- Rear half of a drone's tilting camera head; it shows beside a silver front half.
- Datum: tilt axis; x along it, y up, z forward.
- Front half: meets it at z 0 with an outline of 24 x 20 mm, corners cut by 2.6. Its two spigots, 3.2 across, reach 0.8 behind that plane at (-7, 6.7) and (7, -6.7) and take 1.4 x 5 tapping screws from behind.
- Bearings: 5.5 mm bores from x ±13.9 to ±15.3, shared by both halves.
- Servo inside: x -4.6 to 10.6, y ±3.1, z -10.6 to 3.2, with a 3.0 mm shaft out along +x on the axis. It turns the head with up to 15 mN m.
- Behind the head a fixed bridge stands at z -13.4, and the heads of its two lower screws, 2.7 across at (±10.8, -4.6), reach forward to z -12.2; the head turns 90° past them.
- A flat cable with a 6.6 mm wide end and a 5 x 2.8 plug must pass out at the back.
- 100,000 a year.

The bridge decides the outline. The back is 12 mm deep, and its top and bottom slope in to 4.9 mm from the middle, so its furthest edge turns at √(12² + 4.9²) = 13.0 mm and clears the bridge by 0.4. The screw heads come closer: only the back's cut corners pass them, by 0.2.

It is an ABS shell with 1.0 mm walls, a 1.15 back and slopes that thicken from 1.0 to 1.5 toward it, moulded in two plates parted on the tilt axis and sprayed silver. The trunnions are masked, since paint would foul the bearings. On each side they form half of a 5.2 mm journal and of a 12 mm disc.

Two ribs, cut out to the servo's shape with 0.1 above and below, cradle it, and a third backs its end, so its torque goes into the shell. Ribs of 1.0 to 1.4 mm, about as thick as the walls that they stand on or more, would leave sink marks that show through the silver. These are therefore 0.5 at their front edges, which the draft brings to 0.7 at most at the back, about 60% of the wall there. The right trunnion is bored 3.3 for the shaft.

Each screw sits in a 3.0 counterbore 2 mm behind the joint, which leaves 3.8 mm of thread in the front half and its spigot. A 3.3 recess takes each spigot and aligns the halves. The cable slot is 3.8 x 7.0, just enough for the plug and the flat cable's end.

The part in CadQuery (millimetres):

```python
"""Camera back."""

import math
import cadquery as cq

THIN = 1.0  # covers and small housings
FIT, PLAY = 0.2, 0.3  # clearance of moulded bores; gap between mouldings that pass each other
RIB_DRAFT = 0.6
SMALL_CLEAR = 1.6
SMALL_SINK = 3.0
SMALL_BOSS = 3.2
COLLAR = 0.8  # depth to which a screw boss enters the piece that it locates
HEAD_SLOT = (-9.7, -5.9, -3.5, 3.5)  # passes the flat cable's 6.6 wide end and the servo's 5 x 2.8 plug
HEAD_BACK = [(0, 12, 10, 10), (-7.5, 11.85, 9.85, 9.85), (-12, 11.7, 4.9, 4.9)]
HEAD_CORNER = 2.6
HEAD_SCREWS = [(-7, 6.7), (7, -6.7)]
DISC_R, DISC_X, JOURNAL_D, JOURNAL_X = 6, 13.6, 5.2, 15
HEAD_SEAT = -2.0
SERVO_X, SERVO_HALF, SERVO_Z = (-4.6, 10.6), 3.1, (-10.6, 3.2)
SERVO_SHAFT = 3.0
SERVO_RIB = 0.5  # front edges of the servo's ribs: thicker ones would sink the visible walls


def tan(degrees):
    return math.tan(math.radians(degrees))


def both(half):
    """A closed outline from its right half, which runs toward +y."""
    return list(half) + [(-x, y) for x, y in reversed(half) if x]


def inset(points, by):
    """An anticlockwise outline, moved inward."""
    out = []
    for a, b, c in zip(points[-1:] + points[:-1], points, points[1:] + points[:1]):
        p = cq.Vector(b[0] - a[0], b[1] - a[1], 0).normalized()
        q = cq.Vector(c[0] - b[0], c[1] - b[1], 0).normalized()
        way = (p + q) * (by / (1 + p.dot(q)))
        out.append((b[0] - way.y, b[1] + way.x))
    return out


def ring(points, z):
    return cq.Wire.makePolygon([cq.Vector(x, y, z) for x, y in points], close=True)


def stack(*wires):
    return cq.Workplane(obj=cq.Solid.makeLoft(list(wires), True))


def tapered(points, tip, root, draft=RIB_DRAFT):
    """A rib or pocket along z that has this outline at its tip and widens toward its root."""
    return stack(ring(points, tip), ring(inset(points, -abs(root - tip) * tan(draft)), root))


def block(x0, x1, y0, y1, tip, root, draft=RIB_DRAFT):
    return tapered([(x0, y0), (x1, y0), (x1, y1), (x0, y1)], tip, root, draft)


def pin(at, d, tip, root, draft=RIB_DRAFT):
    """A boss or hole along z, d across at its tip and widening toward its root."""
    base, way, length = cq.Vector(*at, tip), cq.Vector(0, 0, root - tip), abs(root - tip)
    if draft:
        shape = cq.Solid.makeCone(d / 2, d / 2 + length * tan(draft), length, base, way)
    else:
        shape = cq.Solid.makeCylinder(d / 2, length, base, way)
    return cq.Workplane(obj=shape)


def head_outline(z, half, top, bottom, wall):
    c = HEAD_CORNER
    return ring(inset(both([(half - c, -bottom), (half, c - bottom), (half, top - c), (half - c, top)]), wall), z)


def head_form(rows, wall):
    return stack(*(
        head_outline(z + wall * shift, *size, wall * share)
        for (z, *size), shift, share in zip(rows, (1, 0.35, 1.15), (1.03, 1.03, 1))
    ))


def trunnions():
    """Half discs and half journals on both sides of a head half."""
    hub = (
        cq.Workplane("XY")
        .polyline([
            (11.4, 0), (JOURNAL_X, 0), (JOURNAL_X, JOURNAL_D / 2),
            (DISC_X, JOURNAL_D / 2), (DISC_X - 0.15, DISC_R), (11.4, DISC_R),
        ])
        .close()
        .revolve(180, (0, 0, 0), (-1, 0, 0))
    )
    return hub, hub.mirror("YZ")


def shaft_bore():
    return cq.Workplane("YZ", origin=(10, 0, 0)).circle((SERVO_SHAFT + PLAY) / 2).extrude(25)


back = HEAD_BACK[-1][0]
inside = head_form(HEAD_BACK, THIN / 2)
rear = head_form(HEAD_BACK, 0).cut(head_form(HEAD_BACK, THIN))
for hub in trunnions():
    rear = rear.union(hub)

for x in (SERVO_X[0] + 2, SERVO_X[0] + 6.5):  # the servo's cradle
    rear = rear.union(block(x, x + SERVO_RIB, -11, 11, -2, back).intersect(inside))
rear = rear.cut(
    block(SERVO_X[0], SERVO_X[1] + FIT, -SERVO_HALF - FIT / 2, SERVO_HALF + FIT / 2, SERVO_Z[0], 0, 0.55)
)
rear = rear.union(
    block(SERVO_X[0] - FIT - SERVO_RIB, SERVO_X[0] - FIT, -1, 2.5, -5, back).intersect(inside)
)

for at in HEAD_SCREWS:
    rear = (
        rear.union(pin(at, SMALL_SINK + 2.1, 0, back).intersect(inside))
        .cut(pin(at, SMALL_SINK, HEAD_SEAT, back - 1))
        .cut(pin(at, SMALL_CLEAR, HEAD_SEAT - 1, 1, 0))
        .cut(pin(at, SMALL_BOSS + FIT / 2, -COLLAR - 0.05, 1, 0))
    )

rear = rear.cut(shaft_bore()).cut(block(*HEAD_SLOT, back - 1, back + 2.5, 0))  # cable slot

result = rear
```
